Twenty tape feeders, 1,000 N spread over 420 mm of width, stand on a trolley's table that a placement machine lifts on two pins 470 mm apart, 150 mm behind the table's front edge, which is the datum. The top takes 21 hardened rails at 21 mm pitch within 0.05 mm, with 8 mm webs reaching 83 mm back and 3 mm below its face, 21 guide blocks centred 291 mm back, a 3 mm locating pin in line with each rail 220 mm back, and a 536 x 186 x 5.5 mm seat plate from 58 mm back, standing 2.5 mm proud and flat within 0.1 mm unloaded; a nose stop fits the front, a latch strip the rear face 323 mm back, and 16 mm wide bars the sides, centred 277 mm from the middle. Underneath, two shaft holders with 24.9 mm spigots sit 330 mm apart, 95 mm back. Two docking inserts there take the machine's pins; they sit 235 mm either side of the middle, on 8 mm dowels 30 and 130 mm back. A socket bracket, a cable cover, which is also screwed to the left edge, and an earth screw take M4 threads. 150 tables are needed a year.

Sag decides the thickness, not strength. Between the pins the feeders give 65 N m, or about 4 MPa. With 20 mm of aluminium, 17 mm under the seat plate, the sag is about 0.15 mm by 5WL³/384EI. A 15 mm table would save 2.5 kg but sag about 0.4 mm.

I mill it from 6061-T6. The 8.03 mm rail grooves, the seat recess and the holes for the blocks are cut from above in one set-up, so the pitch comes from one machine zero. The recess is 3 mm deep, which leaves the seat plate 2.5 mm proud, with 0.4 mm play all round so that the plate can lift out.

The hardened parts take the wear, and the table only holds them, by grooves, threads and reamed dowel holes. Two 25 mm bores below locate the shaft holders. At 574 mm the width just covers the side bars. Hard anodising protects the surface, with the fits and threads masked, and also a 12 mm spot round the earth screw, since the coating insulates.

The part in build123d (millimetres):

```python
"""Table. The origin is on the top face at mid-width, 290 mm behind the front edge; +y points to the front, +z up."""

from build123d import *

X, Y, Z = Vector(1, 0, 0), Vector(0, 1, 0), Vector(0, 0, 1)
SIDES = (-1, 1)
UP = (Align.CENTER, Align.CENTER, Align.MIN)
THREAD = {3: 0.5, 4: 0.7, 5: 0.8, 6: 1, 8: 1.25, 10: 1.5}
CORE = {3: 2.5, 4: 3.3, 5: 4.2, 6: 5, 8: 6.8, 10: 8.5}
CLEAR = {3: 3.4, 4: 4.5, 5: 5.5, 6: 6.6, 8: 9}
PRESS = {3: 2.98, 8: 7.97}  # reamed for m6 dowels
PITCH, SLOTS = 21, 20
GUIDE_X = [(i - SLOTS / 2) * PITCH for i in range(SLOTS + 1)]
SLOT_X = [x + PITCH / 2 for x in GUIDE_X[:-1]]
SHAFTS = [(s * 165, 195) for s in SIDES]
SPIGOT_L = 3
SPIGOT_BORE = 25
BUSH_HOLES = [(25.5, 0), (0, 25.5), (-25.5, 0), (0, -25.5)]
TABLE_W, TABLE_T, TABLE_Y, TABLE_Z = 574, 20, (-33, 290), 825
UNDER = TABLE_Z - TABLE_T
RECESS, RECESS_PLAY = 3, 0.4  # the seat plate and the rails' webs are let into the table
SEAT_W = 536
SEAT_Y = (46, 232)
SEAT_R = 5
SEAT_SCREWS = [(x, 153) for x in (-247, -107, 65, 205)]
PIN_D, PIN_Y, PIN_DEPTH, SLIP = 3, 70, 12, 0.03
RAIL_L = 83
RAIL_HOLES = (-11, -47)
WEB_W = 8
BLOCK_Y, BLOCK_DOWELS, DOWEL_DEPTH = -1, (-10, 15), 5
COMB_SCREW_X, COMB_DOWEL_X = [SLOT_X[i] for i in (0, 6, 13, 19)], [SLOT_X[3], SLOT_X[16]]
CHEEK_X = 277
CHEEK_SCREW_Y, CHEEK_POCKET_D, CHEEK_POCKET = (25, 150, 275), 11, 6.5
INSERT_X = 235
INSERT_DOWEL = 8
INSERT_SCREWS, INSERT_DOWELS = [(0, -45), (0, -115)], [(0, -30), (0, -130)]
LUG_X = [GUIDE_X[0] + 3 * PITCH * i for i in range(8)]
STRIP_SCREW_X = [x + 14 for x in LUG_X[::2]]
BRACKET_SCREWS = [(x, -20) for x in SLOT_X[1::6]]
COVER_Y = (TABLE_Y[0], 22)
COVER_SCREWS = [(x, COVER_Y[1] + 10) for x in (-228, -190, 20, 230)]
COVER_END_Y = (-20, 8)  # screws in the table's edge take a pull on the cable
TABLE_EARTH = (SLOT_X[2], 5, UNDER)


def at(place, way=Z):
    """A place whose z axis points along way."""
    return Plane(place, z_dir=way).location


def drill(places, way, d, depth):
    with Locations(*[at(p, way) for p in places]):
        Cylinder(d / 2, depth, align=UP, mode=Mode.SUBTRACT)


def tap(places, way, m, depth):
    """Blind threads, drilled three pitches deeper."""
    drill(places, way, m, depth)
    drill(places, way, CORE[m], depth + 3 * THREAD[m])


def span(u, v, mode=Mode.ADD):
    """A rectangle between two pairs of limits."""
    with Locations((sum(u) / 2, sum(v) / 2)):
        Rectangle(abs(u[1] - u[0]), abs(v[1] - v[0]), mode=mode)


def about(width):
    return -width / 2, width / 2


SHAFT_BOLTS = [(x + a, y + b) for x, y in SHAFTS for a, b in BUSH_HOLES]
RAIL_SCREWS = [(x, TABLE_Y[1] + y) for x in GUIDE_X for y in RAIL_HOLES]
BLOCK_SCREWS = [(x, BLOCK_Y) for x in GUIDE_X]
BLOCK_PINS = [(x, BLOCK_Y + y) for x in GUIDE_X for y in BLOCK_DOWELS]
CHEEK_SCREWS = [(s * CHEEK_X, y) for s in SIDES for y in CHEEK_SCREW_Y]


def on_inserts(holes):
    return [(s * INSERT_X + x, TABLE_Y[1] + y) for s in SIDES for x, y in holes]


def seat_outline(play=0):
    with BuildSketch(mode=Mode.PRIVATE) as s:
        with Locations((0, sum(SEAT_Y) / 2)):
            RectangleRounded(SEAT_W + 2 * play, SEAT_Y[1] - SEAT_Y[0] + 2 * play, SEAT_R + play)
    return s.face()


def below(places):
    return [(place[0], place[1], -TABLE_T) for place in places]

with BuildPart() as p:
    with BuildSketch() as s:
        span(about(TABLE_W), TABLE_Y)
        fillet(s.vertices(), 2)
    extrude(amount=-TABLE_T)
    with BuildSketch():
        add(seat_outline(RECESS_PLAY))
        with Locations(*[(x, TABLE_Y[1] - RAIL_L / 2) for x in GUIDE_X]):
            Rectangle(WEB_W + SLIP, RAIL_L)
    extrude(amount=-RECESS, mode=Mode.SUBTRACT)
    tap(BLOCK_SCREWS, -Z, 4, 10)
    tap(RAIL_SCREWS + SEAT_SCREWS, -Z, 4, RECESS + 11)
    drill([(x, PIN_Y) for x in GUIDE_X], -Z, PRESS[PIN_D], PIN_DEPTH + 1)
    drill(BLOCK_PINS, -Z, PRESS[PIN_D], DOWEL_DEPTH + 2)
    # The underside and the edges
    drill(below(SHAFTS), Z, SPIGOT_BORE, SPIGOT_L + 1)
    tap(below(SHAFT_BOLTS), Z, 6, 12)
    drill(below(CHEEK_SCREWS), Z, CLEAR[6], TABLE_T)
    drill(below(CHEEK_SCREWS), Z, CHEEK_POCKET_D, CHEEK_POCKET)
    drill(below(on_inserts(INSERT_DOWELS)), Z, PRESS[INSERT_DOWEL], 11)
    tap(below(on_inserts(INSERT_SCREWS)), Z, 6, 12)
    tap(below([*BRACKET_SCREWS, *COVER_SCREWS, TABLE_EARTH]), Z, 4, 10)
    tap([(x, TABLE_Y[0], -TABLE_T / 2) for x in STRIP_SCREW_X], Y, 5, 12)
    tap([(x, TABLE_Y[1], -TABLE_T / 2) for x in COMB_SCREW_X], -Y, 5, 12)
    drill([(x, TABLE_Y[1], -TABLE_T / 2) for x in COMB_DOWEL_X], -Y, PRESS[INSERT_DOWEL], 11)
    tap([(-TABLE_W / 2, y, -TABLE_T / 2) for y in COVER_END_Y], X, 4, 10)

result = p.part
```
